A switchgear terminal strip has 47 ways in two rows. This part covers the front row's live tails, holds them in place and numbers all the ways. Datum: the front face of the strip's PBT body, and the lower ends of its two end posts.

- 24 brass tails lie on the face at 9.9 mm pitch. Each is 2.2 mm wide and 0.8 mm thick, and bends back under the body at height 2.
- At height 30.5 the tails widen into screw terminals, which must stay free.
- The rear row's 23 ways lie midway between those of the front row.
- The posts' inner faces are 238 mm apart, and their fronts stand 4 mm ahead of the body's face.
- Tails carry up to 220 V DC and must be out of reach of fingers. They are pulled forward lightly each time the breaker is withdrawn.
- Numbers must be readable from the front and survive rubbing by wires.
- 3,000 strips a year, one part each.

Covering, clamping and numbering fall to one injection moulding in flame-retardant PBT with glass. It is the same plastic as the strip's body, so the two can be welded by ultrasound, without screws between live tails.

The plate is 237.6 mm long, which leaves 0.2 mm at each post. It reaches from height 0, below the tails' bend, to 29.5, which is 1 mm short of the screw terminals.

This keeps fingers off the tails from the front only. With the breaker out they are open from below, 2 mm above the plate's lower edge, so the plate misses that need. It cannot close them there, because the breaker's own contacts slide in under them. Every circuit on the strip must be switched off before anyone reaches in, not the control supply alone, because the relay and auxiliary contacts may be fed from elsewhere. A warning that says so is lasered on the plate's front, in two lines of letters 4 mm high, where 21 mm are free under the band: "Switch off every circuit on this strip before reaching in, not the control supply alone". It does not put the tails out of reach. Whether it is enough, or the cradle needs a shutter under the strip that the breaker moves aside, is for the lead engineer to decide.

On its back stand 23 lands, 5 x 14 mm and 0.7 mm high. The tails are 0.8 mm thick, so the lands stay 0.1 mm off the body when the plate closes on the brass. The gaps between tails are 7.7 mm, and each land keeps 1.35 mm away on both sides.

Flat lands as high as the tails would not weld soundly: the ultrasound would find no ridge to melt, and the brass would stop the plate from sinking. So each land carries a pointed ridge along its 14 mm, 0.5 mm high and 0.6 mm wide at its foot. Before welding, the ridges hold the plate 0.4 mm off the brass, and it sinks by that much as they melt. The ridge's section of 0.15 mm² then fills the last 0.1 mm with a seam about 1.5 mm wide, while the plate closes on the brass.

A band along the top stands 2.5 mm forward and carries 47 number fields at 4.95 mm pitch, one for each way of both rows. They are sunk 0.9 mm, so wires rub on the band and not on the numbers. Behind the band the plate is cored out, because 5.7 mm of solid plastic would leave sink marks there.

Blank fields would number nothing. The numbers 1 to 47, counted from the left and 2.5 mm high, are lasered into their floors in a light colour, which takes a laser-markable grade of the same PBT. The figures are narrow, 1.3 mm each, so two of them with 0.4 mm between take 3 mm of a field's 3.4 mm. Numbers and warning are lasered after welding, because the welding horn presses on the face that bears the warning.

The part in build123d (millimetres):

```python
"""Number plate. The strip body's front face lies at Y = 46 and the posts' lower ends at Z = 374; the front looks toward -Y."""

import math
from build123d import *

DRAFT = 1
WAY_PITCH, FRONT_WAYS, REAR_WAYS = 9.9, 24, 23
FRONT_TIER_Y = 46
STRIP_FOOT = 374
STRIP_X = 120
POST_IN = 119
POST_Y = 42
CONTACT_T = 0.8
LAND_H, RIDGE_W, RIDGE_H = 0.7, 0.6, 0.5  # weld lands, and the ridges on them as moulded
PLANES = {"X": Plane.YZ, "Y": Plane.XZ, "Z": Plane.XY}
WAYS = {"X": Vector(1, 0, 0), "Y": Vector(0, 1, 0), "Z": Vector(0, 0, 1)}


def rect(u0, u1, v0, v1, r=0):
    with BuildSketch(mode=Mode.PRIVATE) as sketch:
        with Locations(((u0 + u1) / 2, (v0 + v1) / 2)):
            if r:
                RectangleRounded(abs(u1 - u0), abs(v1 - v0), r)
            else:
                Rectangle(abs(u1 - u0), abs(v1 - v0))
    return sketch.sketch


def rects(wide, high, centres, r=0):
    return [rect(u - wide / 2, u + wide / 2, v - high / 2, v + high / 2, r) for u, v in centres]


def poly(points):
    with BuildSketch(mode=Mode.PRIVATE) as sketch:
        Polygon(*points, align=None)
    return sketch.sketch


def pad(axis, start, end, sketches, draft=0, mode=Mode.ADD):
    """Extrudes sketches along an axis from start to end; with draft they narrow toward the end."""
    way = WAYS[axis] * math.copysign(1, end - start)
    place = Location(WAYS[axis] * start) * PLANES[axis].location
    faces = [face.moved(place) for sketch in (sketches if isinstance(sketches, list) else [sketches]) for face in sketch.faces()]
    extrude([face if face.normal_at().dot(way) > 0 else -face for face in faces], abs(end - start), dir=way, taper=draft, mode=mode)


def pocket(axis, start, end, sketches, draft=0):
    pad(axis, start, end, sketches, draft, Mode.SUBTRACT)


def row(count, pitch):
    return [(k - (count - 1) / 2) * pitch for k in range(count)]


back = FRONT_TIER_Y - CONTACT_T
with BuildPart() as part:
    pad("Y", back, POST_Y, rect(0.2 - POST_IN, POST_IN - 0.2, STRIP_FOOT, 403.5), DRAFT)
    pad("Y", POST_Y, POST_Y - 2.5, rect(0.5 - POST_IN, POST_IN - 0.5, 395.5, 403.3), DRAFT)
    pocket("Y", POST_Y - 2.5, POST_Y - 1.6, rects(3.4, 4.4, [(x, 398.7) for x in row(FRONT_WAYS + REAR_WAYS, WAY_PITCH / 2)]), DRAFT)  # fields for the lasered numbers
    pocket("Y", back, POST_Y, rect(3 - STRIP_X, STRIP_X - 3, 397.5, 401.3), DRAFT)
    land = back + LAND_H
    pad("Y", back, land, rects(5, 14, [(x, 388) for x in row(FRONT_WAYS - 1, WAY_PITCH)]))  # weld lands
    pad("Z", 381, 395, [poly([(x - RIDGE_W / 2, land), (x + RIDGE_W / 2, land), (x, land + RIDGE_H)]) for x in row(FRONT_WAYS - 1, WAY_PITCH)])  # these ridges melt in welding

result = part.part
```
